We need the back half of a small control box, fixed to the side of a machine column and closed by a U-shaped cover.

The column has four M4 threads, 40 mm across by 30 mm up. Zero is the middle of these four, on the column's face. A circuit board 78 x 62 mm stands on four pressed-in posts 12 mm high, in 4.2 mm holes on 70 x 54 mm. The cover is 90 mm wide and 85 mm high outside, in 1.5 mm sheet; its front stands 50 mm off the column, and its sides end 1 mm short of the column. It closes front and sides, and M3 screws enter each side 36 mm apart, 11 mm off the column.

Cables pass 21 mm off the column. On top: a 12.5 mm hole 21 mm to the right and a 9 mm hole 28 mm to the left. Below: 12.5 mm holes 24 mm left and 12 mm right. Fibre dust, light loads, ten a year.

The cover closes front and sides, so the tray has to supply back, top and bottom. A U in 1.5 mm DC01 does that: cut flat by laser with all its holes, then folded, which needs no tooling of its own.

The tray is 86.6 mm wide, which leaves 0.2 mm inside the cover on each side. Top and bottom are 85 mm apart outside and 48.3 mm deep, so they end 0.2 mm behind the cover's front. Every cable passes through them, so the cover comes off without unplugging anything.

Two side tabs, 56 mm long and 17 mm high, take pressed-in nuts for the cover's screws, since 1.5 mm sheet is too thin for a good M3 thread. Relief cuts 2 mm wide beside the tabs keep their bends from tearing. The board has 2.8 mm of room to each tab, but the nuts stand 1.5 mm into it at the board's height, which leaves 1.3 mm. The cover's screws must be M3 x 5: their tips end 1 mm from the board, and 6 mm screws would touch it.

The part in FreeCAD (millimetres):

```python
"""Box tray, lying on its back: x runs to the right, y up and z off the column."""

import math
import FreeCAD as App
import Part
from FreeCAD import Vector

BOX_L = 90
BOX_H = 85
BOX_D = 50
SHEET_T, SHEET_R, SHEET_GAP = 1.5, 1.5, 0.2
TAB_L, TAB_H, TAB_SCREWS, RELIEF_W = 56, 17, (36, 11), 2
GLAND_Z, TRUNK_GLAND_X, LEAD_GROMMET_X, LOW_GLAND_X = 21, 21, -28, (-24, 12)
BOARD_POSTS = (70, 54)
TRAY_SCREWS = (40, 30)
CLEAR = {3: 3.4, 4: 4.5, 5: 5.5, 6: 6.6, 8: 9, 10: 11}
DOWN = Vector(0, 0, -1)
FORE = Vector(-1, 0, 0)
AFT = Vector(1, 0, 0)
NEAR = Vector(0, -1, 0)
FAR = Vector(0, 1, 0)
UP = Vector(0, 0, 1)


def drilled(at, way, d, depth):
    return [Part.makeCylinder(d / 2, depth, Vector(*p), way) for p in at]


def bolted(at, way, m, depth):
    """Clearance holes for screws of size m."""
    return drilled(at, way, CLEAR[m], depth)


def pattern(a, b):
    """The corners of a rectangle a x b about the origin."""
    return [(i * a / 2, j * b / 2) for i in (-1, 1) for j in (-1, 1)]


def pair(a):
    return (-a / 2, a / 2)


def outline(corners):
    """A face through square corners (point, radius)."""
    bends = []
    for i, (p, r) in enumerate(corners):
        back = (corners[i - 1][0] - p).normalize() * r
        ahead = (corners[(i + 1) % len(corners)][0] - p).normalize() * r
        middle = p + (back + ahead) * (1 - math.sqrt(0.5))
        bends.append((p + back, middle, p + ahead, r))
    edges = []
    for i, (start, middle, end, r) in enumerate(bends):
        if r:
            edges.append(Part.Arc(start, middle, end).toShape())
        edges.append(Part.LineSegment(end, bends[(i + 1) % len(bends)][0]).toShape())
    return Part.Face(Part.Wire(edges))


def prism(corners, start, end, across, along):
    """Extrudes an outline of corners (across, up, radius) from start to end."""
    points = [(across * c[0] + UP * c[1] + along * start, c[2]) for c in corners]
    return outline(points).extrude(along * (end - start))


STOP_HOLE = 9
TRAY_L, TRAY_D = BOX_L - 2 * (SHEET_T + SHEET_GAP), BOX_D - SHEET_T - SHEET_GAP
RELIEF_DEPTH = SHEET_T + SHEET_R + 1
CLINCH_HOLE, GLAND_HOLE = 4.2, 12.5
TRAY_HOLES = dict(
    column=bolted([(x, y, SHEET_T) for x, y in pattern(*TRAY_SCREWS)], DOWN, 4, SHEET_T),
    posts=drilled([(x, y, SHEET_T) for x, y in pattern(*BOARD_POSTS)], DOWN, CLINCH_HOLE, SHEET_T),
    trunk=drilled([(TRUNK_GLAND_X, BOX_H / 2, GLAND_Z)], NEAR, GLAND_HOLE, SHEET_T),
    lead=drilled([(LEAD_GROMMET_X, BOX_H / 2, GLAND_Z)], NEAR, STOP_HOLE, SHEET_T),
    low=drilled([(x, -BOX_H / 2, GLAND_Z) for x in LOW_GLAND_X], FAR, GLAND_HOLE, SHEET_T),
    cover_fore=drilled([(-TRAY_L / 2, y, TAB_SCREWS[1]) for y in pair(TAB_SCREWS[0])], AFT, CLINCH_HOLE, SHEET_T),
    cover_aft=drilled([(TRAY_L / 2, y, TAB_SCREWS[1]) for y in pair(TAB_SCREWS[0])], FORE, CLINCH_HOLE, SHEET_T))
TRAY_CORNER = 2


def channel(width, floor, rim):
    """The section of a bent U, from the outside of its floor to its rims."""
    w, inner, outer = width / 2, floor + SHEET_T, SHEET_R + SHEET_T
    return [(-w, rim, 0), (-w, floor, outer), (w, floor, outer), (w, rim, 0), (w - SHEET_T, rim, 0),
            (w - SHEET_T, inner, SHEET_R), (SHEET_T - w, inner, SHEET_R), (SHEET_T - w, rim, 0)]


part = prism(channel(BOX_H, 0, TRAY_D), *pair(TRAY_L), FAR, AFT)
rim_ends = [e for e in part.Edges
            if e.CenterOfMass.z > TRAY_D - 0.01 and abs(e.CenterOfMass.x) > TRAY_L / 2 - 0.01]
part = part.makeFillet(TRAY_CORNER, rim_ends)
relief_l = TAB_L + 2 * RELIEF_W
for x in (-TRAY_L / 2, TRAY_L / 2 - RELIEF_DEPTH):
    part = part.cut(Part.makeBox(RELIEF_DEPTH, relief_l, SHEET_T, Vector(x, -relief_l / 2, 0)))
part = part.fuse(prism(channel(TRAY_L, 0, TAB_H), *pair(TAB_L), AFT, FAR)).removeSplitter()
part = part.cut([hole for holes in TRAY_HOLES.values() for hole in holes])

result = part
Part.show(result)
```
